In a nodding camera head, a small geared motor lies crosswise with its shaft keyed into the neck. It must be held firmly to the head's right half, and the left half needs something to screw into. Datum: the nodding axis, with x to the right from the head's middle, y ahead, z up.

- Motor: face at x 11.5, shaft pointing left, with a 9 mm bush standing 1.5 mm proud round it. Its ears are at (y, z) (−16.6, −5.3) and (5.3, 16.6), on the right half's screw bosses, whose spigots enter the ears' 3.2 mm holes with 0.1 mm of play.
- Neck: 15 mm hub, x ±5.5; a 9 mm socket round the shaft reaches x 7.3; the post below is 11 mm thick. All of it turns relative to the head, up to 45° toward the back.
- Left half: screw tubes ending at x −6, at (10.5, 4.5) and (8.8, −20.5), for 2.2 mm screws.
- A hand twisting the head loads the bush sideways with about 80 N.

There are four screw points and one axis to join, so the bracket is a flat plate through all four with a collar on the axis. It is moulded in ABS, 1.8 mm thick, and lies at x 5.7, just 0.2 mm beside the neck's hub.

Two 7 mm posts reach from the plate to the motor's ears. The motor's own screws pass through them, with sunk heads, and clamp ears and bracket together.

The collar fits the bush with 0.05 mm of play over 1 mm of length, and so centres the bracket on the motor. It doesn't locate the shaft: the screws have 0.3 mm of play in the posts, so a side load that overcomes their clamping is met first by the spigots in the ears, with their 0.1 mm. Even if all 80 N reached the collar, they would press it with only 80 / 9 = 9 MPa, which ABS bears. Behind that seat the bore widens to 9.6 mm, and the neck's socket turns freely in it.

Two slim bosses cross in front of the neck to x −6 and take the left half's screws. The post moves away from them as the head nods up.

The part in CadQuery (millimetres):

```python
"""Tilt bracket. The origin is the head's centre, 8 mm ahead of the nodding axis; x, y and z point as in the brief."""

import math
import cadquery as cq

X = cq.Vector(1, 0, 0)
SIDES = (1, -1)
FAR = 140  # reach of a cut that goes through everything
INNER_WALL = 1.5
DRAFT = 0.6
SEAM = 0.1
LEAD_IN = 0.4
PILOT, CLEAR, HEAD_ROOM, BOSS, TUBE, SCREW_FLOOR = 1.75, 2.5, 4.6, 4.4, 7.0, 1.6
HELMET_Y = 8
HELMET_SCREWS, HELMET_TUBE_X = [(2.5, 4.5), (0.8, -20.5)], -6  # the left half's screw tubes: y and z of each, and the x where they end
SHAFT_OFFSET = 8
EAR_PITCH = 31
BUSH_D = 9
BUSH_HIGH = 1.5
TILT_MOTOR_X = 11.5
TILT_MOTOR_TURN = 45
SOCKET_D = 9
BRACKET_X = 5.7
BRACKET_THICK = 1.8


def pin(tip, way, d, length, draft=DRAFT):
    """A round boss or core pin, d across at its tip, that widens along way by its draft."""
    root = d / 2 + length * math.tan(math.radians(draft))
    return cq.Solid.makeCone(d / 2, root, length, tip, way) if draft else cq.Solid.makeCylinder(d / 2, length, tip, way)


def tilt_motor_plane():
    """The tilt motor's face, in the helmet: the shaft points to -x, the can lies up and back."""
    turn = math.radians(TILT_MOTOR_TURN)
    return cq.Plane((TILT_MOTOR_X, -HELMET_Y, 0), (0, -math.cos(turn), -math.sin(turn)), (-1, 0, 0))


def tilt_motor_ears():
    return [tilt_motor_plane().toWorldCoords((side * EAR_PITCH / 2, SHAFT_OFFSET, 0)) for side in SIDES]


def pilot(mouth, way, deep):
    """The cored hole for a screw."""
    return pin(mouth, way, PILOT, deep, -DRAFT)


ears, back = [(ear.y, ear.z) for ear in tilt_motor_ears()], BRACKET_X + BRACKET_THICK
collar, bush, clear = TILT_MOTOR_X - SEAM, TILT_MOTOR_X - BUSH_HIGH, SOCKET_D / 2 + 0.3

part = (
    cq.Workplane("YZ", origin=(BRACKET_X, 0, 0))
    .polyline([ears[0], HELMET_SCREWS[1], HELMET_SCREWS[0], ears[1]])
    .close()
    .offset2D(TUBE / 2 + 0.7, "arc")
    .extrude(BRACKET_THICK)
)
for y, z in ears:
    part = (
        part.union(pin((TILT_MOTOR_X, y, z), -X, TUBE, TILT_MOTOR_X - back))
        .cut(pin((TILT_MOTOR_X - SCREW_FLOOR, y, z), -X, HEAD_ROOM, FAR))
        .cut(pin((0, y, z), X, CLEAR, FAR, 0))
    )
for y, z in HELMET_SCREWS:
    part = (
        part.union(pin((HELMET_TUBE_X, y, z), X, BOSS, BRACKET_X - HELMET_TUBE_X))
        .cut(pilot((HELMET_TUBE_X, y, z), X, BRACKET_X - HELMET_TUBE_X))
    )
part = part.union(pin((collar, -HELMET_Y, 0), -X, BUSH_D + 2 * INNER_WALL, collar - back))  # collar: it centres the bracket on the motor's bush, and the neck's socket runs clear inside it

seat = (BUSH_D + SEAM / 2) / 2
bore = (
    cq.Workplane("XY", origin=(0, -HELMET_Y, 0))
    .polyline([
        (BRACKET_X, 0),
        (BRACKET_X, clear + LEAD_IN),
        (BRACKET_X + LEAD_IN, clear + SEAM / 2),
        (bush - LEAD_IN, clear),
        (bush, seat),
        (collar - LEAD_IN, seat),
        (collar, seat + LEAD_IN),
        (collar, 0),
    ])
    .close()
    .revolve(360, (0, 0, 0), (1, 0, 0))
)

result = part.cut(bore)
```
